Design the roller that lets a turning cam barrel push a lens carriage along a zoom lens. Radii are from the optical axis.

- It turns on a greased steel shoulder screw, 2.46 mm in diameter, standing radially on the carriage.
- The carriage's surface is at radius 24.5 mm. The underside of the screw's head is at 32.05 mm; that head is 4 mm across and 1.3 high.
- On its way out the roller passes a fixed slot 5 mm wide, which it must not touch.
- It is driven by the barrel's slot, 4.2 mm wide, between radii 28 and 30.5 mm.
- It goes in from outside, through both slots.
- Side load is about 3 N running, 35 N if the carriage jams.
- It must spin freely, with about 0.2 mm of end play.
- 200 a year; clean and dry.

The roller should roll in the slot and slide only on its greased screw. Brass C360 runs well on steel and turns cleanly to size, so the piece is turned from rod, nickel plated, and only then reamed: that cuts the nickel out of the bore and leaves brass on the screw.

The shank is 4 mm: 0.2 mm of play in the barrel's slot and 0.5 mm each side in the fixed one. A short cone down to 3.3 mm helps it find both slots. The reamed 2.5 mm bore leaves 0.04 mm on the screw.

The outer end has a 10 mm head, 1.9 mm thick, whose underside runs about 0.2 mm outside the barrel. It holds a 4.3 mm counterbore, 0.7 deep, for the screw's head, which a 4 mm shank has no room for. From foot to counterbore floor is 7.35 mm, which leaves the 0.2 mm of end play.

The model, in OpenSCAD:

```openscad
// Headed follower. z = 0 is its foot, drawn at radius 24.55 mm, 0.05 mm off the carriage; z points away from the optical axis.

$fn = 96;

END_PLAY = 0.05;
BARREL_D = 61;
CARRIAGE_D = 49;
FOLLOWER_D = 4;
FOLLOWER_BORE = 2.5;
FOLLOWER_LEAD_IN = [3.3, 0.6];  // diameter at the foot, length
FOLLOWER_EDGE = 0.1;
FOLLOWER_HEAD_D = 10;
FOLLOWER_HEAD = 1.9;
FOLLOWER_SINK_D = 4.3;
FOLLOWER_SINK = 0.7;
FOLLOWER_FOOT = CARRIAGE_D / 2 + END_PLAY;  // radius
FOLLOWER_TOP = BARREL_D / 2 + 0.2;  // radius
FOLLOWER_L = FOLLOWER_TOP - FOLLOWER_FOOT;
HEADED_L = FOLLOWER_L + FOLLOWER_HEAD;

// Corners [radius, z], each outer corner broken.
HEADED_OUT = [
    [FOLLOWER_LEAD_IN[0] / 2, 0],
    [FOLLOWER_D / 2, FOLLOWER_LEAD_IN[1]],
    [FOLLOWER_D / 2, FOLLOWER_L],
    [FOLLOWER_HEAD_D / 2 - FOLLOWER_EDGE, FOLLOWER_L],
    [FOLLOWER_HEAD_D / 2, FOLLOWER_L + FOLLOWER_EDGE],
    [FOLLOWER_HEAD_D / 2, HEADED_L - FOLLOWER_EDGE],
    [FOLLOWER_HEAD_D / 2 - FOLLOWER_EDGE, HEADED_L]
];
HEADED_IN = [
    [FOLLOWER_SINK_D / 2 + FOLLOWER_EDGE, HEADED_L],
    [FOLLOWER_SINK_D / 2, HEADED_L - FOLLOWER_EDGE],
    [FOLLOWER_SINK_D / 2, HEADED_L - FOLLOWER_SINK],
    [FOLLOWER_BORE / 2 + FOLLOWER_EDGE, HEADED_L - FOLLOWER_SINK],
    [FOLLOWER_BORE / 2, HEADED_L - FOLLOWER_SINK - FOLLOWER_EDGE],
    [FOLLOWER_BORE / 2, FOLLOWER_EDGE],
    [FOLLOWER_BORE / 2 + FOLLOWER_EDGE, 0]
];

module roller() {
    rotate_extrude()
        polygon(concat(HEADED_OUT, HEADED_IN));
}

roller();
```
